A rocking pivot on an outdoor robot runs in two ball bearings inside a sealed cartridge. Your piece keeps their inner rings apart and passes on the clamping force of the shaft's nut.

Take the outer face of the inboard bearing's inner ring as datum.
- Inboard bearing: 6905, inner ring about 30.4 mm outside.
- Outboard bearing: 6005, inner ring about 32 mm outside, its near face at 36 mm.
- Shaft: 25 mm, pushed in from the outboard end after the cartridge is closed by its seal. Nobody can reach the piece by then.
- Cartridge bore between the bearings: 43 mm, from 2 to 36 mm. It stands still while shaft and inner rings rock 10° each way.

120 a year are needed.

Once the cartridge is closed, a plain tube would drop to the bottom of the 43 mm bore and block the shaft. That decides the shape: a sleeve with a collar in its middle, 42.4 mm across and 6 mm wide. The collar holds the sleeve within 0.3 mm of centre until the shaft is through, and afterwards it turns free of the bore.

The sleeve is 36 mm long. Its 30 mm outside stays within both inner rings, so it can't rub on a seal or an outer ring. The bore is 25.2 mm, with a 0.5 mm lead-in at the outboard end, where the shaft arrives.

I turn it from 6061-T6 bar. The smallest section is the outboard end face, 140 mm² inside its chamfers, so each kilonewton from the nut adds only 7.2 MPa, and steel would bring nothing but weight. Both ends are faced square in the lathe, since they align the inner rings.

CAD program (build123d, mm):

```python
"""Pivot spacer. Its collar keeps it in the middle of the cartridge until the shaft is in."""

from build123d import *

EDGE = 0.5  # lead-in chamfers
PIVOT_BEARING, FLOATING_BEARING = (25, 47, 12), (25, 42, 9)  # 6005-2RS and 6905-2RS
SEAL = (30, 50, 7)
INNER_BEARING_X = 168
OUTER_BEARING_X = 213
SPACER_COLLAR = (42.4, 6)


def turned(profile):
    """The half section of a turned piece, from (radius, z) corners."""
    with BuildSketch(Plane.XZ) as half:
        with BuildLine():
            Polyline(*profile, close=True)
        make_face()
    return half.sketch


length, bore, r, collar = OUTER_BEARING_X - INNER_BEARING_X - FLOATING_BEARING[2], PIVOT_BEARING[0] / 2 + 0.1, SEAL[0] / 2, SPACER_COLLAR[0] / 2
near, far = ((length + way * SPACER_COLLAR[1]) / 2 for way in (-1, 1))
with BuildPart() as spacer:
    revolve(turned([(bore, 0), (r - 0.3, 0), (r, 0.3), (r, near), (collar, near), (collar, far), (r, far), (r, length - 0.3), (r - 0.3, length),
                    (bore + EDGE, length), (bore, length - EDGE)]), Axis.Z)

result = spacer.part
```
